The wearer's back needs a cushion against the metal back plate of a load-carrying frame.

Take the plate's centreline as datum, with height 0 at its screws' mid-level. The plate's front is upright from −65 to +55 mm. Below that the back comes forward 25 mm over 140 mm; above it, 29 mm over 90 mm. The plate follows the back below, but above it comes forward only 13 mm over 90 mm: its upper lobes stand up to 10 mm off, to leave room for the straps looped through them. The plate has two lower lobes, 52 to 94 mm out and reaching down to −165, and two upper lobes, 51 to 111 mm out and reaching up to +113. Between them it narrows to 64 mm either side. Four screw ends stand 3.1 mm proud, 53 mm out at heights of ±32.5.

Fabric 0.5 mm thick will cover both faces, with tape round the edge. When both arms rest on the frame, it presses on the back with about 250 N. It is worn for whole shifts, in sweat and damp. Make 20 a year.

No metal edge may reach the wearer, and the pressure must stay low. The pad therefore follows the plate's outline but overlaps it everywhere: it is about 247 mm wide and 320 mm high, with a waist of 172 mm. Its area is some 62,000 mm², but the foam that overhangs the plate bears little, and so does the part in front of the upper lobes, which stand off. The plate backs about 28,000 mm², so 250 N comes to about 9 kPa on average. That is still low, about what a padded seat gives.

I use one thickness of foam, 15 mm, of closed-cell EVA, which soaks up no sweat and can be shaped warm. The screw ends reach 2.6 mm into it past the fabric, which leaves 12.4 mm of foam over them. A constant thickness also lets the pad be cut from sheet and then shaped warm over a simple form; 20 a year wouldn't repay a mould.

The form bends the sheet about level axes only, upright in the middle and forward at both ends, with radii of 57.6 mm on the plate's side and 42.6 mm on the wearer's. The outline's corners are rounded, so the edge tape can follow them. The middle is notched at top and bottom.

The part in FreeCAD (millimetres):

```python
"""Back pad. x runs to the wearer's right from the plate's centreline, y forward and z up. The brief's height 0 is z = 445,
and the upright part of the plate's front lies at y = 34.9."""

import math
import FreeCAD as App
import Part
from FreeCAD import Vector

SHEET = 1.9
PAD = 15
FACING = 0.5
LIFT = SHEET + FACING
K = 0.43  # neutral line of the pad in its bends, from the inside, as a share of its thickness
BACK_Y = 33
BACK_PROFILE = [(58, 240), (BACK_Y, 380, 60), (BACK_Y, 500, 60), (62, 590)]  # y, z, radius
BACK_PAD = [(0, 326), (14, 326, 14), (27, 296, 40), (34, 255, 16), (108, 253, 22), (126, 345, 50), (86, 412, 40),
            (86, 462, 30), (116, 492, 14), (116, 566, 20), (56, 574, 30), (16, 534, 24), (0, 534)]  # x, z, radius


def polar(radius, angle):
    return Vector(radius * math.cos(math.radians(angle)), radius * math.sin(math.radians(angle)), 0)


def rounded(corners):
    """A polygon through corners (x, y, radius)."""
    arcs = []
    for i, (x, y, radius) in enumerate(corners):
        corner = Vector(x, y, 0)
        back = (Vector(*corners[i - 1][:2]) - corner).normalize()
        ahead = (Vector(*corners[(i + 1) % len(corners)][:2]) - corner).normalize()
        half_turn = (math.pi - back.getAngle(ahead)) / 2
        tangent = radius * math.tan(half_turn)
        middle = corner + (back + ahead).normalize() * (radius / math.cos(half_turn) - radius)
        arcs.append((corner + back * tangent, middle, corner + ahead * tangent))
    edges = []
    for i, (start, middle, end) in enumerate(arcs):
        edges.append(Part.makeLine(arcs[i - 1][2], start))
        edges.append(Part.Arc(start, middle, end).toShape())
    return Part.Face(Part.Wire(edges))


def both_halves(half):
    """The corners of an outline that is symmetric about x = 0, from those of its right half."""
    half = [c for c in half if c[0]]
    return half + [(-c[0], *c[1:]) for c in reversed(half)]


def run_through(corners):
    """The straights and bends between corners (x, y, radius)."""
    legs = [Vector(*b[:2]) - Vector(*a[:2]) for a, b in zip(corners, corners[1:])]
    run, taken = [], 0
    for leg, after, corner in zip(legs, legs[1:], corners[1:]):
        turn = math.degrees(math.atan2(leg.cross(after).z, leg.dot(after)))
        tangent = corner[2] * math.tan(math.radians(abs(turn) / 2))
        run += [leg.Length - taken - tangent, (corner[2], turn)]
        taken = tangent
    return run + [legs[-1].Length - taken]


def centre(zone):
    u0, length, point, heading, radius, turn = zone
    return point + polar(radius, heading - 90)


def along(zone, u):
    """The point and heading of the profile at u."""
    u0, length, point, heading, radius, turn = zone
    if not turn:
        return point + polar(u - u0, heading), heading
    there = heading + turn * (u - u0) / length
    return centre(zone) - polar(radius, there - 90), there


def drape(corners):
    """The zones (u, length, point, heading, radius, turn) of a pad bent about axes along x. Its profile (y, z) runs
    upwards through straights and bends to the right, and the pad lies LIFT to the right of it. In the flat, u runs
    along the profile and v along x."""
    (y0, z0, *_), (y1, z1, *_) = corners[:2]
    u, point, heading = 0, Vector(y0, z0, 0), math.degrees(math.atan2(z1 - z0, y1 - y0))
    zones = []
    for item in run_through(corners):
        radius, turn = item if isinstance(item, tuple) else (0, 0)
        length = math.radians(abs(turn)) * (radius - LIFT - PAD + K * PAD) if turn else item
        zone = (u, length, point, heading, radius, turn)
        zones.append(zone)
        u += length
        point, heading = along(zone, u)
    return zones


def frame(zone, u):
    """The placement that touches the pad's underside at u."""
    point, heading = along(zone, u)
    ahead, up = polar(1, heading), polar(1, heading - 90)
    base = point + up * LIFT
    turned = App.Rotation(Vector(0, ahead.x, ahead.y), Vector(1, 0, 0), Vector(0, up.x, up.y), "ZXY")
    return App.Placement(Vector(0, base.x, base.y), turned)


def flat(zones, y, z):
    """Where a point near the profile lies in the flat."""
    spot, best = Vector(y, z, 0), []
    for zone in zones:
        u0, length, point, heading, radius, turn = zone
        if turn:
            a, b = point - centre(zone), spot - centre(zone)
            run = math.degrees(math.atan2(a.cross(b).z, a.dot(b))) / turn * length
        else:
            run = (spot - point).dot(polar(1, heading))
        u = u0 + min(max(run, 0), length)
        best.append(((along(zone, u)[0] - spot).Length, u))
    return min(best)[1]


def on_back(zones, corners, profile=BACK_PROFILE):
    """Corners (x, z, radius) of the rear view, in the flat."""
    def y(z):
        a, b = next(((a, b) for a, b in zip(profile, profile[1:]) if z <= b[1]), profile[-2:])
        return a[0] + (b[0] - a[0]) * (z - a[1]) / (b[1] - a[1])
    return [(flat(zones, y(z), z), x, radius) for x, z, radius in corners]


def rolled(zone, outline):
    """The part of the pad in a bend."""
    u0, length = zone[:2]
    count, sections = 4, []
    for i in range(count + 1):
        u = u0 + length * i / count
        across = Part.makeLine(Vector(u, -999, 0), Vector(u, 999, 0)).common(outline)
        vs = [vertex.Y for vertex in across.Vertexes]
        corners = [(min(vs), 0), (max(vs), 0), (max(vs), PAD), (min(vs), PAD), (min(vs), 0)]
        place = frame(zone, u)
        sections.append(Part.makePolygon([place.multVec(Vector(0, v, w)) for v, w in corners]))
    return Part.makeLoft(sections, True, False, False, 8)


def bent(zones, outline):
    """The solids of the blank as bent, one for each straight and bend."""
    blank = outline.extrude(Vector(0, 0, PAD))
    solids = []
    for zone in zones:
        u0, length, turn = zone[0], zone[1], zone[5]
        if turn:
            solids.append(rolled(zone, outline))
        else:
            window = Part.makeBox(length, 2 * 999, 3 * PAD, Vector(u0, -999, -PAD))
            matrix = frame(zone, 0).toMatrix()
            solids += [solid.transformed(matrix) for solid in blank.common(window).Solids]
    return solids


zones = drape(BACK_PROFILE)
outline = rounded(on_back(zones, both_halves(BACK_PAD)))
solids = bent(zones, outline)

result = solids[0].multiFuse(solids[1:]).removeSplitter()
Part.show(result)
```
